Two of these shoes, 48 mm between centres, slide along one conductor rail and take its current. Datum: the shoe's centre and the upper edge of the plastic blade moulded round its lower part.

- The rail admits a contact 4.4 mm thick; the blade is 4.8 mm thick and 12.2 mm high.
- Usable wear: 5 mm. Rail gaps of 5 mm must never reach both shoes, new or worn.
- A copper strip, 0.8 mm thick and 6.3 mm high, lies on one side, its inner face 0.5 mm off the centre plane and its top 3.2 mm below datum. Two 2 mm rivets pass at 5 and 14.5 mm outwards, 6.35 mm below datum.
- A cable 3.2 mm thick is welded to the strip and leaves at 45°, inwards and down. Its end needs room from 8.3 mm inwards (at the root's lower edge, 9.5 mm below datum) to 1 mm outwards, up to 3.7 mm below datum.
- 25 A continuous, 50 A briefly; knocks of 20 N lengthwise and sideways.
- 60,000 a year.

The shoe must slide, conduct and wear slowly, and its flat two-level shape suits pressing. So it is sintered bronze, pressed flat with separate punches for crown and root.

The crown stands 8.8 mm above the blade, so 3.8 mm remains after 5 mm of wear. It is 44.4 mm long, with ends sloped at 58° and 6 mm corners to ride over joints. Worn down, the faces of two shoes are still 8 mm apart, more than a rail gap. The crown is 4.4 mm thick, and shallow side bevels end in a 0.2 mm land for the punch.

The root is 2 mm thick and widens downwards from 34.6 to 38 mm, a dovetail that the plastic locks in. Its neck has 69 mm², so 50 A is only 0.7 A/mm². One side is stepped back to seat the copper strip. Core rods form the 2.1 mm rivet holes, and a notch in the lower edge clears the cable and its weld. The notch reaches 8.5 mm inwards: at 7.4 mm, its inner lower corner would cut 0.6 mm into the cable, through the insulation to the strands.

CAD program (CadQuery, mm):

```python
"""Shoe. The brief's datum lies at x = 24, z = 25.5; +x points outwards, +z up."""

import cadquery as cq

PLAY = 0.2
SHOE_T = 4.4
RIM, LAND = 2.3, 0.2  # a punch forms only a shallow bevel, and ends in a land
SHOE_Z = 25.5
SHOE_H = 8.8
SHOE_X, SHOE_L, SHOE_SLOPE, SHOE_R = 24, 44.4, 58, 6
FACE_L, FACE_H, FACE_R = 38.4, 7.2, 1.5  # the flat within the shoe's bevels
FIELD_L, FIELD_H, FIELD_DEPTH = 9, 3.8, 0.15  # sunk oval on one face
ROOT_L, ROOT_H, ROOT_T, ROOT_SLOPE, STEP_DRAFT = 38, 9.5, 2, 80, 10
SPADE_Y = 0.5
LAP_H, LAP_RIVETS = 6.3, (29, 38.5)
LAP_RIVET_D = 2
ROOM_X, ROOM_L, ROOM_H, ROOM_R = 20.25, 9.5, 5.8, 2  # room for the weld and the cable's end in the shoe's root
ROOT_Z = SHOE_Z - ROOT_H
LAP_Z = ROOT_Z + LAP_H / 2


def crown(length, height, radius):
    return (
        cq.Sketch()
        .push([(SHOE_X, SHOE_Z + height / 2)])
        .trapezoid(length, height, SHOE_SLOPE)
        .reset()
        .vertices(">Y")
        .fillet(radius)
        .reset()
    )


rim, face = crown(SHOE_L, SHOE_H, SHOE_R), crown(FACE_L, FACE_H, FACE_R)
land = crown(SHOE_L - 2 * LAND, SHOE_H - LAND, SHOE_R - LAND)
bevel = (
    cq.Workplane("XZ")
    .placeSketch(
        land.moved(cq.Location(cq.Vector(0, 0, RIM / 2))),
        face.moved(cq.Location(cq.Vector(0, 0, SHOE_T / 2))),
    )
    .loft(ruled=True)
)
shoe = (
    cq.Workplane("XZ")
    .placeSketch(rim)
    .extrude(RIM / 2)
    .union(bevel)
    .mirror("XZ", union=True)
)
field = (
    cq.Workplane("XZ", origin=(SHOE_X, -SHOE_T / 2, SHOE_Z + FACE_H / 2))
    .slot2D(FIELD_L, FIELD_H)
    .extrude(-FIELD_DEPTH, taper=STEP_DRAFT)
)
shoe = shoe.cut(field)

# dovetailed root
room = (
    cq.Workplane("XZ", origin=(ROOM_X, 0, ROOT_Z))
    .rect(ROOM_L, 2 * ROOM_H)
    .extrude(ROOT_T, both=True)
    .edges("|Y")
    .fillet(ROOM_R)
)
rivets = (
    cq.Workplane("XZ")
    .pushPoints([(x, LAP_Z) for x in LAP_RIVETS])
    .circle((LAP_RIVET_D + PLAY / 2) / 2)
    .extrude(ROOT_T, both=True)
)
root = (
    cq.Workplane("XZ", origin=(SHOE_X, 0, ROOT_Z + ROOT_H / 2))
    .placeSketch(cq.Sketch().trapezoid(ROOT_L, ROOT_H, ROOT_SLOPE))
    .extrude(ROOT_T / 2, both=True)
    .cut(room)
    .cut(rivets)
)

# seat of the terminal
seat = (
    cq.Workplane("XZ", origin=(SHOE_X, SPADE_Y, ROOT_Z))
    .rect(SHOE_L, 2 * LAP_H)
    .extrude(-ROOT_T, taper=-STEP_DRAFT)
)

result = shoe.union(root).cut(seat)
```
